Design the hollow connector that carries a suction cup on a robot's holder, with 190 N of pull and an air passage of at least 4.5 mm. Above is a G1/4 port to ISO 1179-1, at least 11 mm deep, with a 20 mm flat face and a countersink of up to 13.4 mm. An O-ring of 11.8 × 1.8 mm seals against that face, and a 17 mm spanner tightens the joint to 5 N m.

Below is a steel plate with 6 mm of M10 × 1.25 thread, starting at its top face, tightened to 2.5 N m. Rubber 1.5 mm thick covers that face outside a 14 mm circle and must be squeezed by a fifth to seal. The holder's face may stand up to 10 mm above the plate's top; workpieces come up to 11 mm below it. 20,000 a year are required.

One piece of 6061-T4 aluminium does both joints: a 10 mm G1/4 stud, a hexagon 17 mm across flats and 5 mm high, and an M10 stub, with a 5 mm bore through all three.

The shoulder under the hexagon is 13.5 mm across and 1.2 mm high. It passes through the hole in the rubber and stops on steel just as the 1.5 mm layer has lost a fifth. The holder's face then stands 6.2 mm above the plate. The stub ends 7 mm below the plate's top, 4 mm clear of a workpiece. Its hollow neck, 8.3 mm across, sees about 36 MPa at 2.5 N m.

The O-ring sits in a recess 1.4 mm deep in the hexagon's face, which squeezes it by 21 %. Beside the finished stud only 1.6 mm is open to a cutting tool, so a heading punch forms the recess. Its 12.2 mm inner wall matches the thread's blank, so the punch draws off. The hexagon is headed too, the G1/4 thread is rolled, and turning finishes the piece.

CAD program (CadQuery, mm):

```python
"""Nipple. Hexagon nipple: mount and air passage in one.

z = 0 is the underside of the hexagon, 1.2 above the plate's top; the stud points up.
CUP_H, PLATE_Z and HEX_Z alone count from the plane of the cup's lip.
"""

import math
import cadquery as cq

CUP_H = 16.5
SKIN = 1.5  # rubber over the plate, the gasket under the hexagon
SKIN_SQUEEZE = 0.3  # the hexagon presses the skin by 20 %
HEX_AF = 17.0
HEX_H = 5.0
HEX_CORNERS_D = 19.2
HEX_FACE_D = 18.2  # both faces are flat out to here
HEX_CHAMFER = 30.0  # degrees, from there out to the corners
STUD_D = 13.157  # G1/4 A, ISO 228-1; for a port to ISO 1179-1, whose countersink is 13.2 to 13.4 across
STUD_L = 10.0
STUD_CHAMFER = 1.0
NECK_D = 11.2  # the thread's relief, with a flank of 45 degrees at each end
NECK_L = 1.0  # above the hexagon, up to the upper flank
RECESS_D = 16.4
RECESS_DEPTH = 1.4  # the holder squeezes the O-ring by 21 %, which then fills 84 % of the recess
RING_SEAT_D = 12.2  # the recess's inner wall, at the size of the thread's blank so that the punch draws off
BORE_D = 5.0
BORE_CHAMFER = 0.5
SHOULDER_D = 13.5  # stops on the plate, metal on metal, and so sets the skin's squeeze
STUB_D = 10.0  # M10 x 1.25, ISO 261
STUB_L = 7.0  # below the shoulder; its full thread runs past the end of the plate's 6
STUB_CHAMFER = 0.8
RELIEF_D = 8.3
RELIEF_L = 1.0  # below the shoulder, down to a flank of 45 degrees
PLATE_Z = CUP_H - SKIN
HEX_Z = CUP_H - SKIN_SQUEEZE
SHOULDER_H = HEX_Z - PLATE_Z
CORNER_DROP = (HEX_CORNERS_D - HEX_FACE_D) / 2 * math.tan(math.radians(HEX_CHAMFER))
STUD_END = HEX_H + STUD_L
NECK_START = HEX_H + (RING_SEAT_D - NECK_D) / 2
NECK_END = HEX_H + NECK_L
NECK_FLANK = (STUD_D - NECK_D) / 2
RECESS_FLOOR = HEX_H - RECESS_DEPTH
STUB_END = -SHOULDER_H - STUB_L
RELIEF_END = -SHOULDER_H - RELIEF_L
RELIEF_FLANK = (STUB_D - RELIEF_D) / 2

nipple = (
    cq.Workplane("XZ")
    .polyline(
        [
            # Stub and shoulder
            (0, STUB_END),
            (STUB_D / 2 - STUB_CHAMFER, STUB_END),
            (STUB_D / 2, STUB_END + STUB_CHAMFER),
            (STUB_D / 2, RELIEF_END - RELIEF_FLANK),
            (RELIEF_D / 2, RELIEF_END),
            (RELIEF_D / 2, -SHOULDER_H),
            (SHOULDER_D / 2, -SHOULDER_H),
            (SHOULDER_D / 2, 0),
            # Hexagon, over its corners
            (HEX_FACE_D / 2, 0),
            (HEX_CORNERS_D / 2, CORNER_DROP),
            (HEX_CORNERS_D / 2, HEX_H - CORNER_DROP),
            (HEX_FACE_D / 2, HEX_H),
            # Recess for the O-ring, and the neck
            (RECESS_D / 2, HEX_H),
            (RECESS_D / 2, RECESS_FLOOR),
            (RING_SEAT_D / 2, RECESS_FLOOR),
            (RING_SEAT_D / 2, HEX_H),
            (NECK_D / 2, NECK_START),
            (NECK_D / 2, NECK_END),
            # Stud
            (STUD_D / 2, NECK_END + NECK_FLANK),
            (STUD_D / 2, STUD_END - STUD_CHAMFER),
            (STUD_D / 2 - STUD_CHAMFER, STUD_END),
            (0, STUD_END),
        ]
    )
    .close()
    .revolve(360, (0, 0, 0), (0, 1, 0))
)
hexagon = (
    cq.Workplane("XY")
    .polygon(6, HEX_AF / math.cos(math.radians(30)))
    .extrude(STUD_END, both=True)
)

result = (
    nipple.intersect(hexagon)
    .faces(">Z")
    .workplane()
    .hole(BORE_D)
    .faces("<Z or >Z")
    .edges(cq.selectors.RadiusNthSelector(0))
    .chamfer(BORE_CHAMFER)
)
```
